- Takes 80 A from a meter's shunt into its relay and holds the root of the relay's moving leaves. Limit: 3.5 A/mm².
- Datum: a locating peg on the relay floor, 2.4 mm thick and 2.3 mm high. x runs right, y away from the cables, z up from the floor.
- The shunt, 2.5 mm thick, butts against this part at x = -8, from y = -14 to -4. A 0.13 mm² sense wire connects close to it.
- The relay's wall stands from y = -2.5 to -1, with an opening 16.2 mm wide and 2.5 mm high.
- Two copper leaves, 16 mm wide, lie on an upright face at y = 13.9, centred at z = 15.5. Two 3 mm rivets pass through them at x = ±3.5.
- The leaves load that face with up to about 10 N, estimated, acting 61.5 mm to the right.
- The relay's roof is at z = 24.
- Annual quantity: 200,000.

The current arrives flat on the relay's floor and must leave through leaves that stand upright. One bent copper stamping does this without a joint.

It is 2.5 mm thick, like the shunt, so the two butt flush for a beam weld, and it just fills the height of the wall's opening. The width of 16 mm matches the leaves. It also leaves copper between the rivets: 80 / ((16 - 6.2) x 2.5) = 3.3 A/mm² across both 3.1 mm holes.

The flange turns up with an inner radius of 2.5 mm, one thickness, which copper bends without cracking. It ends at z = 23.5, level with the leaves' edge and 0.5 mm under the roof. The leaves' pull twists it only lightly: 10 x 61.5 x 2.5 / 83 = 19 MPa, with 16 x 2.5³ / 3 = 83 mm⁴.

A 2.6 mm hole fits over the peg. A 2 mm hole, 3.5 mm from the shunt, takes the sense wire.

CAD program (build123d, mm):

```python
"""Blade carrier.

The axes run as in the brief, but the locating peg stands at y = 95 here, not at y = 0.
"""

from contextlib import contextmanager
from build123d import *

POLE_PITCH = 26
POLES = [POLE_PITCH * (i - 1.5) for i in range(4)]
BAR_Z = 16
BAR_T = 2.5
BAR_W = 12
BAR_R = 2.5
SHUNT_Y, SHUNT_L, SHUNT_W, CARRIER_W = 86, 12, 10, 16  # 210 micro-ohms between the sense holes
SHUNT_X = POLES[0] + BAR_W / 2 + SHUNT_L / 2
CARRIER_X = SHUNT_X + SHUNT_L / 2 + CARRIER_W / 2
SOLDER_D = 2
SENSE_HOLES = [(SHUNT_X + s * (SHUNT_L / 2 + 3.5), SHUNT_Y) for s in (-1, 1)]  # in the copper at both ends of the shunt
RELAY_H = 12
PIVOT = (18.5, 124.5, BAR_Z + RELAY_H)
PEG_Y = -29.5
PEG_D = 2.6
FLANGE_Y = -18
FLANGE_TOP = 11.5
RIVET_HOLE = 3.1
RIVETS = (-3.5, 3.5)
TIP_T = 1.2
BLADE_Z = 3.5
ROOT_Y = FLANGE_Y + 2 * TIP_T


@contextmanager
def pad(start, end, draft=0, plane=Plane.XY, mode=Mode.ADD):
    """Extrudes the sketch drawn inside it from start to end; draft narrows it on the way."""
    with BuildSketch(plane.offset(start)) as sketch:
        yield
    faces = [face if end > start else -face for face in sketch.sketch.faces()]
    extrude(faces, abs(end - start), taper=draft, mode=mode)


def pocket(start, end, draft=0, plane=Plane.XY):
    return pad(start, end, draft, plane, Mode.SUBTRACT)


def discs(d, *places, mode=Mode.ADD):
    with Locations(*places or [(0, 0)]):
        Circle(d / 2, mode=mode)


def strip(points, thickness, radius):
    """The section of a bent strip, from the corners of its middle line and its inner radius."""
    with BuildLine() as middle:
        FilletPolyline(*points, radius=radius + thickness / 2)
    trace(middle.edges(), thickness)


def flange_line(start, face):
    """Middle line of a bar that turns up inside the relay."""
    y = PIVOT[1] + face - BAR_T / 2
    return [(start, BAR_T / 2), (y, BAR_T / 2), (y, RELAY_H + FLANGE_TOP)]


with BuildPart() as carrier:
    with pad(-CARRIER_W / 2, CARRIER_W / 2, plane=Plane.YZ):
        strip(flange_line(SHUNT_Y - SHUNT_W / 2, ROOT_Y), BAR_T, BAR_R)
    with pocket(0, BAR_T):
        discs(SOLDER_D, (SENSE_HOLES[1][0] - CARRIER_X, SHUNT_Y))
        discs(PEG_D, (0, PIVOT[1] + PEG_Y))
    with pocket(-SHUNT_Y, -PIVOT[1], plane=Plane.XZ):
        discs(RIVET_HOLE, *[(x, RELAY_H + BLADE_Z) for x in RIVETS])

result = carrier.part
```
